A 1/10 scale radio-controlled desert buggy carries a wing on its tail. It gives the car its racing look, and takes the knocks when the car rolls over.

- It stands on two pedestals of the car's thin shell, 96 mm apart across the car. Each has a flat top about 8 mm across with a 3.2 mm hole in the middle; both tops are level and at the same height.
- Measured from the line through the two holes, it may reach 20 mm forward, 55 mm back and 80 mm to each side of the car's middle.
- More than 65 mm from the middle it may hang up to 12 mm below the pedestal tops; elsewhere it must stay above them.
- The car weighs 1.86 kg and does up to 40 km/h.
- Sun, sand and cold mustn't make it brittle.
- 20,000 a year.

At 40 km/h the air presses with only ½ × 1.2 × 11.1² = 74 Pa, or 0.6 N on a deck of 140 × 54 mm. Rollovers therefore settle the material, not downforce: unfilled PA6, which bends where a glass-filled grade would crack. It is coloured with carbon black, because natural PA6 turns brittle in the sun.

Injection moulding makes deck and end plates in one piece. The deck is 1.6 mm thick at the front and slightly thicker towards the back. Its first 22 mm are level, so that it sits flat on the pedestals, with a 3.2 mm hole over each. Behind them it sweeps up by 17 mm to the trailing edge.

The end plates, 1.7 to 2.3 mm thick, stand above and below the deck and stiffen its ends. They hang 9 mm below the pedestal tops, clear of the shell. Their faces lean by up to 0.35 mm over their height, which lets the part leave a mould that opens up and down, without slides.

The model, in OpenSCAD:

```openscad
/*
Wing, in the car's coordinates: x from the car's middle, y toward the tail, z up.

The line through the pedestals' holes lies at y = 368, and the pedestal tops at z = 147.1.
*/

$fn = 96;

CLEAR = 3.2;
PEDESTAL = [48, 368];
WING_Z = 147.1;
WING_W = 140;
WING_T = 1.6;
WING = [[358, WING_Z], [380, WING_Z], [392, 151], [403, 156], [412, 164]];
END_PLATE = [[357, 157], [370, 138], [411, 140], [414, 166.5]];

x = WING_W / 2;
low = END_PLATE[1][1];
high = END_PLATE[3][1];
lean = 0.35;
last = len(WING) - 1;
deck = concat(WING, [for (k = [last:-1:0]) WING[k] + [-0.3 * k, WING_T]]);
eps = 0.01;

// Extrudes a profile in y and z to both sides of the car's middle.
module across(half) {
    rotate([90, 0, 90])
        linear_extrude(2 * half, center = true)
            children();
}

// Extrudes a profile in x and z from y = from toward the nose.
module along(from, length) {
    translate([0, from, 0])
        rotate([90, 0, 0])
            linear_extrude(length)
                children();
}

module both_sides() {
    for (side = [0, 1])
        mirror([side, 0, 0])
            children();
}

// The room above the wing's deck; its sides give the end plates their draft.
// Its floor runs within the deck's thickness.
module over_deck() {
    x = WING_W / 2 - 2.15;
    floor_line = [for (k = [1:last - 1]) WING[k] + [-0.3 * k, WING_T] / 2];
    intersection() {
        across(x + 1)
            polygon(concat(
                [[340, WING_Z + WING_T / 2]],
                floor_line,
                [WING[last], [430, WING[last][1]], [430, 187], [340, 187]]
            ));
        along(430, 90)
            polygon([[x, WING_Z], [x + 0.5, 187], [-x - 0.5, 187], [-x, WING_Z]]);
    }
}

module outline() {
    across(x + 1)
        offset(r = 1)
            offset(delta = -1)
                polygon(END_PLATE);
}

module hole() {
    translate([PEDESTAL[0], PEDESTAL[1], WING_Z - eps])
        cylinder(d = CLEAR, h = WING_T + 2 * eps);
}

module end_plate() {
    along(420, 70)
        polygon([[x - 2.4, high], [x - 2.4 + lean, low], [x - lean, low], [x, high]]);
}

module wing() {
    difference() {
        union() {
            intersection() {
                union() {
                    difference() {
                        both_sides() end_plate();
                        over_deck();
                    }
                    across(x - 1.5) polygon(deck);
                }
                outline();
            }
            across(x - 2.3) polygon(deck);
        }
        both_sides() hole();
    }
}

wing();
```
